Fixed body of a motorized camera pan unit, 60 a year, for dry rooms. Heights are from its underside.
- Table bearing: 95 mm outside, 15 mm high, base at 42 mm, eight M4 screws on 83 mm. It brings 75 N m of tilt, 343 N down or 196 N up.
- Foot: a disc let in flush from below, 10 mm thick in its middle, takes all load. It is also the bay's cover, with six M4 screws near its edge, on 161 mm and 48° apart.
- Turntable: 175 mm across, rim edge at 57.6 mm, rim bore 171.4 mm.
- Greased worm wheel: 66.4 mm across, at 17 to 25 mm. Its hub, 53 mm across, goes up through the deck to the bearing's inner ring and turns with it. The worm's carrier hangs from a face at 36 mm; its near side is 27.5 mm from the axis. Three M4 screws hold it; a 5 mm pivot pin and an eccentric set it.
- Four ports in a row, centres at 25 mm: flanges 25 mm square and 6.5 mm thick, noses 21.8 mm.
- One lamp and three buttons, 8 mm apart.
- M6 eye bolt for a safety line: 20 mm collar, 13 mm shank.
- On the deck: a home sensor on two M3 screws 19 mm apart, with its lead going down through the deck.
- Under the deck: the main board on four M3 pillars, 64 by 27.5 mm apart; the bracket of the lamp and buttons' board on two M3 screws; a fuse holder and a cable clip on one M3 screw each. The top of the lamp and buttons' board reaches 40.5 mm.

Tilt has to travel from the bearing to the foot without bending a thin wall. I put four bosses directly under the bearing's screw circle, from the 6 mm deck down to the foot, with M5 threads. A 3 mm wall joins them round the wheel, 1.3 mm clear of its teeth, and keeps grease in.

At 60 a year without a casting pattern, the part is turned from 6061-T6 billet, milled from both ends and indexed for the side pockets, then anodised. Inside corners therefore have cutter radii.

Flat seats behind the ports leave 2.5 mm of wall. At 22° pitch the socket flanges stay over 3.5 mm apart at their inner corners. The bearing sits in a 4 mm deep seat. A lip stands inside the turntable's rim with 0.5 mm of gap, as a dust labyrinth. The eye bolt's thread is 14 mm deep and runs into the deck, where there is metal for it.

CAD program (CadQuery, mm):

```python
"""Housing."""

import math
import cadquery as cq

BODY_R = 87.5
EDGE, LEAD_IN = 0.3, 0.5
TAP_DRILL = {2.5: 2.05, 3: 2.5, 4: 3.3, 5: 4.2, 6: 5.1, 6.35: 5.1, 9.525: 8}
PRESS = 0.02
DRUM_H = 57
PORT_PITCH = 22
IN_ANGLE, OUT_ANGLE, SERIAL_ANGLE, BLANK_ANGLE, PANEL_ANGLE = (k * PORT_PITCH for k in range(-2, 3))
PORT_ANGLES = (IN_ANGLE, OUT_ANGLE, SERIAL_ANGLE, BLANK_ANGLE)
POCKET_Z, POCKET_H, POCKET_CORNER = 26, 32, 2
PORT_W, PORT_FLOOR_R, PORT_Z = 27.5, 83, 25
PORT_D, PORT_SCREWS = 22, ((-9.9, 9.9), (9.9, -9.9))  # cut-out for Neutrik A series sockets, mounted from behind
PORT_SCREW_D = 3.2
PANEL_W, PANEL_FLOOR_R = 30, 85.5
CONTROL_X, CONTROL_PITCH = -11, 8
LAMP_Y, *BUTTON_YS = (k * CONTROL_PITCH for k in (1.5, 0.5, -0.5, -1.5))
LAMP_D = 3
BUTTON_HOLE_D = 4.2
BAY_R, FACET_R, BAY_CORNER = 84, 80.5, 5.5
REBATE_R, COVER_T, RIM_RELIEF = 86, 3.5, 0.3  # the rebate centres the cover, and its shoulder stays clear of the rim
REBATE_Z = COVER_T + RIM_RELIEF
DECK_Z, DECK_TOP = 36, 42
BOSS_ANGLES, BOSS_PCR, BOSS_R = tuple(range(60, 301, 48)), 80.5, 4.5
BOSS_TAP, BOSS_DRILL, BOSS_RUN_OUT = 7.5, 9.6, 2  # the bosses end level with the gear case; the cut runs so many degrees past the outer two
RELIEF_ANGLES, RELIEF_R, RELIEF_Z = (-62, 38), 65, 38.5
RIM_TOP, TROUGH_RS, TROUGH_CORNER = 46, (51, 81), 8.5
OPENING_R, UNDERCUT_R, UNDERCUT_Z = 28, 37, 41
WINDOW_X, WINDOW_R, WINDOW_SIZE, WINDOW_CORNER = -2.75, 71.75, (31.5, 11.5), 3.5
SENSOR_ANGLE, SENSOR_R, SENSOR_SCREWS = 120, 66, (-9.5, 9.5)
WIRE_HOLE_ANGLE, WIRE_HOLE_D = 141, 12
ANCHOR_ANGLE, ANCHOR_Z, ANCHOR_LAND_R = BOSS_ANGLES[3], (DECK_Z + RIM_TOP) / 2, 12
ANCHOR_SEAT_D, ANCHOR_SEAT, ANCHOR_TAP, ANCHOR_DRILL = 22, 1, 14, 15.6  # for an M6 eye bolt DIN 580: collar 20, shank 13
CLIP_ANGLE = BLANK_ANGLE
CLIP_R = 60
FUSE_ANGLE = -72
FUSE_R = 56
CASE_R, CASE_T, CASE_Z, CASE_OPENING = 34.5, 3, 10, 92
CASE_BOSS_ANGLES, CASE_BOSS_R, CASE_TAP, CASE_DRILL = (-157.5, -67.5, 67.5, 157.5), 5, 14, 16.5  # angles from the worm
RING_D = 95
OUTER_PCR = 41.5
RING_HOLES = 8
RING_TAP = 7
RING_DRILL = 9
LIP_R, LIP_Z = 85.2, 59.5  # the drum's lip stands inside the turntable's rim as a labyrinth
DRIVE_TURN = ANCHOR_ANGLE - 180
CARRIER_SCREWS = ((-48, 32), (43, 33), (43, 52.5))
PIVOT, ECCENTRIC = (-46, 41), (42, 42)  # the eccentric swings the carrier about the pivot, 0.3 each way at the mesh
PIVOT_D = 5
PAD_RIM_R = BOSS_PCR + BOSS_R
WALL_T = PORT_FLOOR_R - FACET_R
MAIN_ANGLE = 99
MAIN_R = 56.5
PILLAR_H = 6
MAIN_HOLES = tuple((x, y) for x in (-32, 32) for y in (-14, 13.5))
BRACKET_SCREWS = ((0, -59.5), (8.5, -59.5))
FLIP = cq.Location((0, 0, 0), (1, 0, 0), 180)


def turn(angle):
    return cq.Location((0, 0, 0), (0, 0, 1), angle)


def pos(x, y, z=0):
    return cq.Location((x, y, z))


def spoke(angle, r, z=0):
    """A place at that angle and radius, with -y pointing outward."""
    return turn(angle) * pos(0, -r, z)


def wall(angle, r, z):
    """A place on the drum's wall, with z pointing outward and y up."""
    return spoke(angle, r, z) * cq.Location((0, 0, 0), (1, 0, 0), 90)


def xy(place):
    return tuple(place.toTuple()[0][:2])


def bolt_circle(r, count, start=0):
    return [xy(turn(start + 360 * k / count) * pos(r, 0)) for k in range(count)]


DRIVE = turn(DRIVE_TURN)
MAIN = spoke(MAIN_ANGLE, MAIN_R, DECK_Z - PILLAR_H) * cq.Location((0, 0, 0), (0, 1, 0), 180)

BOSSES = [xy(spoke(angle, BOSS_PCR)) for angle in BOSS_ANGLES]
CASE_BOSSES = [xy(spoke(ANCHOR_ANGLE + angle, OUTER_PCR)) for angle in CASE_BOSS_ANGLES]
OUTER_HOLES = bolt_circle(OUTER_PCR, RING_HOLES, DRIVE_TURN + 180 / RING_HOLES)
OPEN_HOLES = [hole for hole in OUTER_HOLES if min(math.dist(hole, boss) for boss in CASE_BOSSES) > CASE_BOSS_R]
PIVOT_HOLES = [xy(DRIVE * pos(*p)) for p in (PIVOT, ECCENTRIC)]
CARRIER_HOLES = [xy(DRIVE * pos(*p)) for p in CARRIER_SCREWS]
PILLAR_HOLES = [xy(MAIN * pos(*p)) for p in MAIN_HOLES]
SENSOR_HOLES = [xy(spoke(SENSOR_ANGLE, SENSOR_R + step)) for step in SENSOR_SCREWS]
BRACKET_HOLES = [xy(turn(PANEL_ANGLE) * pos(*p)) for p in BRACKET_SCREWS]
WIRE_HOLE, CLIP_HOLE, FUSE_HOLE = xy(spoke(WIRE_HOLE_ANGLE, SENSOR_R)), xy(spoke(CLIP_ANGLE, CLIP_R)), xy(spoke(FUSE_ANGLE, FUSE_R))
M3_HOLES = [*PILLAR_HOLES, *SENSOR_HOLES, *BRACKET_HOLES, CLIP_HOLE, FUSE_HOLE]


def tapped(size, thread_depth, depth):
    """A blind hole down from the origin, with its drill point, and its thread at the major diameter."""
    r = TAP_DRILL[size] / 2
    return (
        cq.Workplane("XZ")
        .polyline([(0, 0), (0, -depth - r / math.tan(math.radians(70))), (r, -depth), (r, -thread_depth),
                   (size / 2, -thread_depth), (size / 2, 0)])
        .close()
        .revolve(360, (0, 0, 0), (0, 1, 0))
        .val()
    )


def is_corner(vertex):
    """Whether a vertex is a kink of the outline, and not the start of its main circle on +x."""
    return abs(vertex.Center().y) > EDGE


def on_relief_side(vertex):
    p = vertex.Center()
    return round(math.degrees(math.atan2(p.x, -p.y)), 3) in RELIEF_ANGLES


def rounded(width, height, corner):
    return cq.Sketch().rect(width, height).vertices().fillet(corner).reset()


def bay_outline():
    """The drive bay: flat seats behind the pockets, and bosses for the cover's screws."""
    return (
        cq.Sketch()
        .circle(BAY_R)
        .push([spoke(angle, BODY_R) for angle in (*PORT_ANGLES, PANEL_ANGLE)])
        .rect(BODY_R, 2 * (BODY_R - FACET_R), mode="s")
        .reset()
        .push([spoke(angle, BOSS_PCR) * turn(-90) for angle in BOSS_ANGLES])
        .circle(BOSS_R, mode="s")
        .reset()
        .vertices()
        .filter(is_corner)
        .fillet(BAY_CORNER)
        .reset()
    )


def pad_room(height):
    """Room for the cover's pads, under the bosses of the wall."""
    first, last = BOSS_ANGLES[0] - BOSS_RUN_OUT, BOSS_ANGLES[-1] + BOSS_RUN_OUT
    middle = (first + last) / 2
    outer = PAD_RIM_R + RIM_RELIEF
    r, inner = outer - BAY_CORNER, outer - 2 * BAY_CORNER
    return (
        cq.Workplane("XY")
        .moveTo(*xy(spoke(first, outer)))
        .threePointArc(xy(spoke(middle, outer)), xy(spoke(last, outer)))
        .threePointArc(xy(spoke(last, r) * pos(BAY_CORNER, 0)), xy(spoke(last, inner)))
        .threePointArc(xy(spoke(middle, inner)), xy(spoke(first, inner)))
        .threePointArc(xy(spoke(first, r) * pos(-BAY_CORNER, 0)), xy(spoke(first, outer)))
        .close()
        .extrude(height)
    )


def case_outline():
    """The gear case's wall, open toward the worm, with its bosses."""
    ends = (ANCHOR_ANGLE - CASE_OPENING / 2, ANCHOR_ANGLE + CASE_OPENING / 2)
    return (
        cq.Sketch()
        .circle(CASE_R + CASE_T)
        .push([spoke(ANCHOR_ANGLE + angle, OUTER_PCR) * turn(90) for angle in CASE_BOSS_ANGLES])
        .circle(CASE_BOSS_R)
        .reset()
        .clean()
        .vertices()
        .filter(is_corner)
        .fillet(BAY_CORNER)
        .reset()
        .circle(CASE_R, mode="s")
        .polygon([(0, 0), *(xy(spoke(angle, BODY_R)) for angle in ends), (0, 0)], mode="s")
        .push([spoke(angle, CASE_R + CASE_T / 2) for angle in ends])
        .circle(CASE_T / 2)
        .reset()
        .clean()
    )


def relief_outline():
    """Room in the deck for the sockets' flanges."""
    first, last = RELIEF_ANGLES
    sector = [(0, 0), *(xy(spoke(a, 2 * BODY_R)) for a in (first, (first + last) / 2, last)), (0, 0)]
    return (
        bay_outline()
        .polygon(sector, mode="i")
        .circle(RELIEF_R, mode="s")
        .vertices()
        .filter(on_relief_side)
        .fillet(BAY_CORNER)
        .reset()
    )


def trough_outline():
    """The trough round the bearing's seat, which leaves a land over the anchor's thread."""
    inner, outer = TROUGH_RS
    return (
        cq.Sketch()
        .circle(outer)
        .push([spoke(ANCHOR_ANGLE, outer) * turn(-90)])
        .circle(ANCHOR_LAND_R, mode="s")
        .reset()
        .vertices()
        .filter(is_corner)
        .fillet(TROUGH_CORNER)
        .reset()
        .circle(inner, mode="s")
    )


HOUSING_LIP = ((BODY_R, DRUM_H - EDGE), (BODY_R - EDGE, DRUM_H), (LIP_R, DRUM_H), (LIP_R, LIP_Z - EDGE), (LIP_R - EDGE, LIP_Z))
HOUSING_TOP = ((BAY_R + EDGE, LIP_Z), (BAY_R, LIP_Z - EDGE), (BAY_R, RIM_TOP), (RING_D / 2 + LEAD_IN, RIM_TOP),
               (RING_D / 2, RIM_TOP - LEAD_IN), (RING_D / 2, DECK_TOP), (UNDERCUT_R, DECK_TOP), (UNDERCUT_R, UNDERCUT_Z),
               (OPENING_R, UNDERCUT_Z))

housing = (
    cq.Workplane("XZ")
    .polyline([(OPENING_R, REBATE_Z), (REBATE_R, REBATE_Z), (REBATE_R, EDGE), (REBATE_R + EDGE, 0), (BODY_R - EDGE, 0),
               (BODY_R, EDGE), *HOUSING_LIP, *HOUSING_TOP])
    .close()
    .revolve(360, (0, 0, 0), (0, 1, 0))
)
housing = housing.cut(cq.Workplane("XY").placeSketch(bay_outline()).extrude(DECK_Z))
housing = housing.cut(pad_room(CASE_Z))
housing = housing.union(cq.Workplane("XY", origin=(0, 0, CASE_Z)).placeSketch(case_outline()).extrude(DECK_Z - CASE_Z))
housing = housing.cut(cq.Workplane("XY").placeSketch(relief_outline()).extrude(RELIEF_Z))

# the opening in the deck that takes the top of the panel board
housing = housing.cut(
    cq.Workplane(cq.Plane(spoke(PANEL_ANGLE, WINDOW_R) * pos(WINDOW_X, 0)))
    .placeSketch(rounded(*WINDOW_SIZE, WINDOW_CORNER))
    .extrude(RIM_TOP)
)
housing = housing.cut(
    cq.Workplane("XY", origin=(0, 0, DECK_TOP)).placeSketch(trough_outline()).extrude(RIM_TOP - DECK_TOP)
)

for d, places in ((4, OPEN_HOLES + CARRIER_HOLES), (3, M3_HOLES), (PIVOT_D - PRESS, PIVOT_HOLES), (WIRE_HOLE_D, [WIRE_HOLE])):
    housing = housing.cut(
        cq.Workplane("XY", origin=(0, 0, DECK_Z)).pushPoints(places).circle(d / 2).extrude(DECK_TOP - DECK_Z)
    )
lead_in = cq.Solid.makeCone(WIRE_HOLE_D / 2 + LEAD_IN, WIRE_HOLE_D / 2, LEAD_IN)
housing = housing.cut(lead_in.moved(pos(*WIRE_HOLE, DECK_TOP) * FLIP))
housing = housing.cut(lead_in.moved(pos(*WIRE_HOLE, DECK_Z)))

for x, y in BOSSES:
    housing = housing.cut(tapped(4, BOSS_TAP, BOSS_DRILL).moved(pos(x, y, CASE_Z) * FLIP))
for x, y in CASE_BOSSES:
    housing = housing.cut(tapped(4, RING_TAP, RING_DRILL).moved(pos(x, y, DECK_TOP)))
    housing = housing.cut(tapped(5, CASE_TAP, CASE_DRILL).moved(pos(x, y, CASE_Z) * FLIP))

for angle in PORT_ANGLES:
    housing = housing.cut(
        cq.Workplane(cq.Plane(wall(angle, PORT_FLOOR_R, POCKET_Z)))
        .placeSketch(rounded(PORT_W, POCKET_H, POCKET_CORNER))
        .extrude(BODY_R - PORT_FLOOR_R + 1)
    )
    housing = housing.cut(
        cq.Workplane(cq.Plane(wall(angle, FACET_R, PORT_Z)))
        .circle(PORT_D / 2)
        .pushPoints(PORT_SCREWS)
        .circle(PORT_SCREW_D / 2)
        .extrude(WALL_T)
    )

housing = housing.cut(
    cq.Workplane(cq.Plane(wall(PANEL_ANGLE, PANEL_FLOOR_R, POCKET_Z)))
    .placeSketch(rounded(PANEL_W, POCKET_H, POCKET_CORNER))
    .extrude(BODY_R - PANEL_FLOOR_R + 1)
)
housing = housing.cut(
    cq.Workplane(cq.Plane(wall(PANEL_ANGLE, WINDOW_R, POCKET_Z)))
    .pushPoints([(CONTROL_X, LAMP_Y)])
    .circle(LAMP_D / 2)
    .pushPoints([(CONTROL_X, y) for y in BUTTON_YS])
    .circle(BUTTON_HOLE_D / 2)
    .extrude(PANEL_FLOOR_R - WINDOW_R)
)

# M6 anchor for a rigger's safety line
anchor = wall(ANCHOR_ANGLE, BODY_R - ANCHOR_SEAT, ANCHOR_Z)
housing = housing.cut(
    cq.Solid.makeCone(ANCHOR_SEAT_D / 2, ANCHOR_SEAT_D / 2 + 2 * ANCHOR_SEAT, 2 * ANCHOR_SEAT).moved(anchor)
)
housing = housing.cut(tapped(6, ANCHOR_TAP, ANCHOR_DRILL).moved(anchor))

result = housing
```
